We want the cylindrical frame that holds an alternator's stator; 200 a year. x starts at the end face toward the engine, and the far end face is at x 484. The stator core, 470.08 in diameter, is shrunk in and must lie from x 94 to 374. Covers at both ends enter with spigots of 469.9, 6 long, and must run true with the core, since the rotor's air gap is only 1.5. Flange rings bored 486.4 and support saddles cut to 486 are welded on outside, and so are three terminal posts and the terminal box on top. Two 10 mm pins, one at each side at x 234, go through the wall into the core against the torque of a short circuit. Normal peak torque is 700 N m. The stator's leads leave at the top, x 414, through a bush for a 63 hole.

The air gap depends on three seats sharing one axis, and welding would spoil that. So I roll the shell from 12 mm S235 plate, weld its seam, add everything that is welded on, relieve the stress and only then bore it in one chucking.

The outside is 486. The bore is 470 for the core and for both covers. Behind the core it steps in to 464, a shoulder 3 mm high at x 374 that sets the core's place. The last 10 mm opens to 470 again for the rear cover. Chamfered mouths lead core and covers in.

The plate's own inside would be 462, so even the shoulder has 1 mm to clean up. The wall left round the core is 8 mm. At 700 N m its shear stress is below 1 MPa, so the thickness comes from boring and welding. The pin holes are drilled through shell and core together.

The model, in CadQuery:

```python
"""Barrel. Rolled from thicker plate; stress-relieved, bored and faced once rings, saddles, posts and box are welded on.

Here x runs from the engine's flywheel housing: the end face toward the engine, the brief's x 0, is at x 136.
"""

import cadquery as cq

LEAD_IN = 1
BARREL_X = (136, 620)
BARREL_D = 486
BARREL_SHOULDER = 464
SHIELD_SEAT = 10
LEAD_HOLE = 63
LEAD_X = 550
STACK_X = 230
STACK = 280
STATOR_D = 470
STATOR_PIN = (10, 24)

# (along, diameter)
BARREL_BORE = [(BARREL_X[0], STATOR_D + 2 * LEAD_IN), (BARREL_X[0] + 2 * LEAD_IN, STATOR_D), (STACK_X + STACK, STATOR_D), (STACK_X + STACK, BARREL_SHOULDER),
               (BARREL_X[1] - SHIELD_SEAT, BARREL_SHOULDER), (BARREL_X[1] - SHIELD_SEAT, STATOR_D), (BARREL_X[1] - LEAD_IN, STATOR_D), (BARREL_X[1], STATOR_D + 2 * LEAD_IN)]


def stator_pin_holes(x):
    """Drilled through barrel and core together; the pins take the torque of a short circuit."""
    d, length = STATOR_PIN
    start = BARREL_D / 2 - length - 2
    hole = cq.Workplane("XZ", origin=(x, -start, 0)).circle(d / 2).extrude(BARREL_D - start)
    return hole.union(hole.mirror("XZ"))


profile = [(x, d / 2) for x, d in [*BARREL_BORE, *[(x, BARREL_D) for x in BARREL_X[::-1]]]]
barrel = cq.Workplane("XZ").polyline(profile).close().revolve(360, (0, 0, 0), (1, 0, 0))

# the leads' way into the terminal box
barrel = barrel.cut(cq.Workplane("XY", origin=(LEAD_X, 0, 0)).circle(LEAD_HOLE / 2).extrude(BARREL_D))
barrel = barrel.cut(stator_pin_holes(STACK_X + STACK / 2))

result = barrel
```
